On a mower whose deck is raised by cranks, this lever turns an actuator's push into lift. Two per machine, 600 a year.

Positions are from the pivot axis, rearward and up, with the deck raised; the lever then swings down 31 degrees.
- Pivot: a steel hub with a 36 mm seat, to be joined rigidly.
- Deck pin at 179, -16: the lever turns on it, in a bronze bush of 16 mm outside diameter.
- Tie rod pin at -64, 64 and actuator pin at -64, 176: shoulder screws with an M10 thread, carried by the lever.
- Across the machine there are 12 mm between the actuator's eye and the pivot's bearing flange.
- The actuator pushes with 1,500 N, in mid-travel square to the line from pivot to pin.
- Outdoors, among clippings.

All four centres lie in one plane and the slot is 12 mm wide, so this is a flat plate. Ten millimetres leave 2 mm clear and give the M10 pins a full diameter of thread.

The outline is two tapering arms drawn round the holes, 27 mm in radius at the pivot and 16 at the pins. The upright arm widens to take in the tie rod's pin. Just above the hub it is at least 50 mm wide. There 1,500 N square to the arm, 160 mm away, bends it to about 58 MPa. S355 carries that lightly and welds to the hub.

Laser cutting gives the whole profile with no tool. The hub's hole is 0.3 mm loose for welding. The bush seat is then reamed to 16 and the two pin holes are tapped, since a cut edge is too rough for either.

CAD program (build123d, mm):

```python
"""Front crank."""

from math import acos, atan2, cos, degrees, dist, radians, sin
from build123d import *

SEAM = 0.3  # play of a welded spigot in its cut hole
LINK_BUSH = (12.2, 16, 14, 22, 2)
LINK_T = 10
CRANK_R = 27
EYE_R = 16
CRANK_SEAT = 36
LINK = 180
LINK_ANGLE = -5
TIE_ARM = 90
TIE_ANGLE = 135
PUSH_ARM = 187
PUSH_ANGLE = 110


def polar(radius, angle, centre=(0, 0)):
    return centre[0] + radius * cos(radians(angle)), centre[1] + radius * sin(radians(angle))


def wraps(circles):
    """For a band laid anticlockwise round circles (u, v, radius): the angles at which it meets and leaves each."""
    runs = [degrees(atan2(b[1] - a[1], b[0] - a[0]) - acos((a[2] - b[2]) / dist(a[:2], b[:2]))) for a, b in zip(circles, circles[1:] + circles[:1])]
    return [(runs[k - 1], runs[k - 1] + (runs[k] - runs[k - 1]) % 360) for k in range(len(circles))]


def band(circles, grow=0):
    """The face inside that band."""
    arcs = [[polar(c[2] + grow, angle, c) for angle in (a, (a + b) / 2, b)] for c, (a, b) in zip(circles, wraps(circles))]
    edges = [edge for k, arc in enumerate(arcs) for edge in (Edge.make_line(arcs[k - 1][2], arc[0]), Edge.make_three_point_arc(*arc))]
    return Face(Wire(edges))


def crank(*arms):
    """A bell crank: the deck's link, and an upright arm through the tapped holes given as (radius, angle)."""
    pin, holes = polar(LINK, LINK_ANGLE), [polar(*arm) for arm in arms]
    with BuildPart() as lever:
        with BuildSketch():
            add(band([(0, 0, CRANK_R), (*pin, EYE_R)]))
            add(band([(0, 0, CRANK_R), *[(*hole, EYE_R) for hole in holes]]))
            Circle((CRANK_SEAT + SEAM) / 2, mode=Mode.SUBTRACT)
            with Locations(pin):
                Circle(LINK_BUSH[1] / 2, mode=Mode.SUBTRACT)
            with Locations(*holes):
                Circle(10 / 2, mode=Mode.SUBTRACT)  # M10
        extrude(amount=LINK_T / 2, both=True)
    return lever.part


result = crank((PUSH_ARM, PUSH_ANGLE), (TIE_ARM, TIE_ANGLE))
```
